A hand lever on the front of a switchgear cell turns a rocker behind the sheet. One link connects the two; it is used in two drives of each cell.

- Datum: the lever's pivot; y forward, z up, lever upright.
- Front pin: 7.9 mm, at y -20.7, z 7.5. It travels over the pivot through 140 degrees, at a radius of 22 mm.
- Rear pin: 7.9 mm, at y -165.5, z 20.9, on a 70 mm arm that turns about y -145, z -46.
- The lever's hub, 18 mm across, runs through the link's own plane.
- Lever and rocker leave a layer 6.6 mm wide between them.
- The link passes through a slot in the sheet and its backing, from y -40 to -50 and z -38 to 46. It is 24 mm wide, with its middle in the lever's plane.
- 250 N on the knob, 225 mm from the pivot, gives up to 10 kN in the link at the very start of the swing, where the pull runs 5.6 mm from the pivot, and 6 kN at its end.
- Indoor use, oiled rarely.
- Make 800 a year.

At the end of the swing the front pin has passed over the hub. A straight link would then run 9 mm from the hub's centre, where half the link and half the hub need 11 + 9 = 20 mm. So the link is bowed: its middle line rises to 14 mm, 10 mm short of the front eye, and clears the hub by about 1.7 mm. In the middle of the swing its upper edge passes about 1.4 mm below the top of the slot.

The bow costs strength, because the pull passes beside the metal. With a section of 22 x 6 mm the stress is 10000 x 14 / 484 + 10000 / 132 = 365 MPa, and S355 yields at 355. So a jam at the very start would begin to bend a link of S355. Hub and slot leave no room for a wider one, so it is cut from S500MC, also 6 mm thick, which is then loaded to 73% of its yield. A jam at the very start is still to be tested.

At 6 mm thick it fits the layer with 0.3 mm of play on each side. The eyes are 145.4 mm apart and reamed to 8 mm, since play at a 22 mm crank is lost travel. It is laser cut and zinc plated.

The part in build123d (millimetres):

```python
"""Line drive link. Origin: the middle of its rear eye; y runs to the front eye, z toward the bow."""

from math import atan2, cos, degrees, dist, radians, sin
from build123d import *

def polar(radius, angle, centre=(0, 0)):
    return centre[0] + radius * cos(radians(angle)), centre[1] + radius * sin(radians(angle))


def heading(a, b):
    return degrees(atan2(b[1] - a[1], b[0] - a[0]))


def added(a, b):
    return a[0] + b[0], a[1] + b[1]


T = 2  # body sheet, and its inner bend radius
PLATE_T = 6
PIN_HOLE = 8
HANDLE_Y = 40
HANDLE_CRANK = polar(22, 160)
DRIVE_LINK_W = 22
DRIVE_LINK_BOW = 14  # a jam puts 365 MPa on the section here, so the steel is S500MC
FAR_PIVOT, LINK_ARM = (-105, -46), polar(70, 107)
ROCKERS = {  # pivot and the link's arm; the last two values serve other parts. y runs from the sheet's face, 40 behind the lever's pivot
    "bus": ((-79, 70), polar(70, 270), polar(59, 177), 110),
    "bus earth": ((-45, -46), LINK_ARM, polar(65, 200), -90),
    "line": (FAR_PIVOT, LINK_ARM, polar(60, 152), -90),
    "line earth": (FAR_PIVOT, LINK_ARM, polar(64, 247), -90),
}
CUT = Mode.SUBTRACT


def at_x(x):
    """Sketch plane for (y, z)."""
    return Plane.YZ.offset(x)


def onward(plane):
    """Features run from their plane along the positive axis."""
    return Vector(*map(abs, plane.z_dir))


def rounds(plane, spots, d, length, mode=Mode.ADD):
    with BuildSketch(plane) as sketch:
        with Locations(*spots):
            Circle(d / 2)
    extrude(sketch.sketch, length, dir=onward(plane), mode=mode)


def holes(plane, spots, d, depth=T):
    rounds(plane, spots, d, depth, CUT)


def arms(plane, points, wide, t, mode=Mode.ADD):
    """A flat lever of one width along the points, round at each of them."""
    with BuildSketch(plane) as sketch:
        for a, b in zip(points, points[1:]):
            with Locations(((a[0] + b[0]) / 2, (a[1] + b[1]) / 2)):
                SlotCenterToCenter(dist(a, b), wide, rotation=heading(a, b))
    extrude(sketch.sketch, t, dir=onward(plane), mode=mode)


PLATE = at_x(-PLATE_T / 2)
LINK_FRONT = added((HANDLE_Y, 0), HANDLE_CRANK)
LINK_BACKS = {name: added(pivot, arm) for name, (pivot, arm, *_) in ROCKERS.items()}
name = "line"

length = dist(LINK_BACKS[name], LINK_FRONT)
with BuildPart() as link:
    arms(PLATE, [(0, 0), (length - 10, DRIVE_LINK_BOW), (length, 0)], DRIVE_LINK_W, PLATE_T)
    holes(PLATE, [(0, 0), (length, 0)], PIN_HOLE, PLATE_T)

result = link.part
```
